Hydrogen at 0.9 bar, 29 L/min in steady running, enters or leaves a drone's fuel cell through a small block behind a 2.5 mm plastic wall. With the origin on the wall's inner face, y inward and z up, an M5 fitting comes through the wall at (0, 0), and M3 screws at x = ±10.5, z = 3. A solenoid valve seals against the block from below, 7 mm under the origin: its inlet is at (0, 11), its linked outlets at (±6, 19) and its M3 screws at (±11, 12). Two M5 fittings, 9 mm across flats, lead on to both stacks, and on one of a drone's two blocks an M5 pressure sensor must read the gas behind the valve. Make four a year, for use at 0 to 40 °C.

Four gas ports, a valve face and leak-tight threads in a small space mean a solid block. I mill it from 6061, 30 × 30 × 14 mm. Printed plastic would not keep M5 seals tight.

All passages are straight 2.5 mm drillings that end inside the block, so none of them has to be plugged at a far end. The front port runs in to meet the valve's inlet at y = 11. Two branches come in from the back at x = ±6, in line with the valve's outlets, and leave at least 1.6 mm between the fittings' hexagons. The sensor's port enters from the side and meets one branch, so it reads the pressure behind the valve. On the block without a sensor, a blanking plug closes this port.

At 29 L/min and 1.9 bar absolute, the gas moves at about 50 m/s in the single inlet, slow for hydrogen.

The wall screws have 6.5 mm of thread and the valve's 6 mm. They lie at different heights and depths, so their drillings miss each other and the gas.

The part in CadQuery (millimetres):

```python
"""Valve manifold. Y runs in from the wall. Gas goes from the front port down to the valve's seat, and from there to both branches and the gauge port."""

import cadquery as cq

TAP_DRILL = {3: 2.5, 5: 4.2}
RUN_OUT = 2  # drilled beyond a blind thread
GAS_D = 2.5
PORT_DEPTH = 6
MANIFOLD = (30, 30, 14)
VALVE_IN, VALVE_OUT, BRANCH_X, GAUGE_DEPTH = 11, 19, 6, 5.5
VALVE_SCREWS, VALVE_THREAD = [(-11, 12), (11, 12)], 6
WALL_SCREWS, WALL_THREAD = [(-10.5, 3), (10.5, 3)], 6.5


def hole(at, along, d, depth):
    return cq.Workplane(cq.Plane(origin=at, normal=along)).circle(d / 2).extrude(depth)


def tapped(at, along, m, depth):
    """A blind thread, and the drilled hole beyond it."""
    return hole(at, along, m, depth).union(hole(at, along, TAP_DRILL[m], depth + RUN_OUT))


UP = (0, 0, 1)

w, deep, h = MANIFOLD
p = (
    cq.Workplane("XY")
    .box(w, deep, h, centered=(True, False, True))
    .cut(tapped((0, 0, 0), (0, 1, 0), 5, PORT_DEPTH))
    .cut(hole((0, 0, 0), (0, 1, 0), GAS_D, VALVE_IN + 2))
    .cut(hole((0, VALVE_IN, -h / 2), UP, GAS_D, h / 2 + 1))
)
for x in (-BRANCH_X, BRANCH_X):
    p = (
        p.cut(tapped((x, deep, 0), (0, -1, 0), 5, PORT_DEPTH))
        .cut(hole((x, deep, 0), (0, -1, 0), GAS_D, deep - VALVE_OUT + 2))
        .cut(hole((x, VALVE_OUT, -h / 2), UP, GAS_D, h / 2 + 1))
    )
p = p.cut(tapped((w / 2, VALVE_OUT, 0), (-1, 0, 0), 5, GAUGE_DEPTH))
p = p.cut(hole((w / 2, VALVE_OUT, 0), (-1, 0, 0), GAS_D, w / 2 - BRANCH_X))
for x, y in VALVE_SCREWS:
    p = p.cut(tapped((x, y, -h / 2), UP, 3, VALVE_THREAD))
for x, z in WALL_SCREWS:
    p = p.cut(tapped((x, 0, z), (0, 1, 0), 3, WALL_THREAD))

result = p
```
